- It lets M8 bolts clamp a polypropylene tub without the joint working loose.
- Tub seats are 4.4 mm thick, with 12.4 mm holes.
- Each bolt is tightened to 12 N·m, about 7.5 kN.
- The same piece is also the hinge journal between tub and chassis. There it sits outside the tub, end to end with the bush in the tub wall, and a 1.9 mm steel rail with a 12.4 mm hole turns on it. The rail's inner face is 3 mm from the tub wall, and the rail needs 1 mm of side play.
- Hinge load: up to 375 N on one side, when a wheel meets a kerb; margin 1.5.
- Rain and soil reach it.
- Ten in each cart: 300,000 a year.

Polypropylene creeps under a tight bolt, so steel has to carry the clamping force. The sleeve is 4.3 mm long in a 4.4 mm seat: the bolt nips the plastic by 0.1 mm, then closes on steel. With 12 mm outside and an 8.4 mm bore, 7.5 kN gives 130 MPa in the sleeve. The flange, 20 mm across and 2 mm thick, spreads the nip.

The same sizes serve the hinge. The flange holds the rail off the tub with 1 mm to spare, and the 4.3 mm sleeve is longer than the rail is thick, so the rail stays free when the bolt is tight. The bearing pressure is 375 N/(12 × 1.9) = 16 MPa, or 25 MPa at 1.5 times.

One shape for both jobs makes 300,000 a year, which suits cold heading in C10C. Zinc plating keeps off rust.

The model, in OpenSCAD:

```openscad
// Tub bush.

$fn = 96;

pad_t = 4.4;

// a flanged steel bush in each seat: the bolt nips the plastic by 0.1, then clamps steel
bush_d = 12;
bush_l = pad_t - 0.1;
bush_bore = 8.4;
bush_flange = [20, 2];  // diameter, thickness

module bush(outer, length, bore, flange) {
    difference() {
        union() {
            cylinder(d = flange[0], h = flange[1]);
            translate([0, 0, -length])
                cylinder(d = outer, h = length + flange[1] / 2);
        }
        translate([0, 0, -length - 1])
            cylinder(d = bore, h = length + flange[1] + 2);
    }
}

bush(bush_d, bush_l, bush_bore, bush_flange);
```
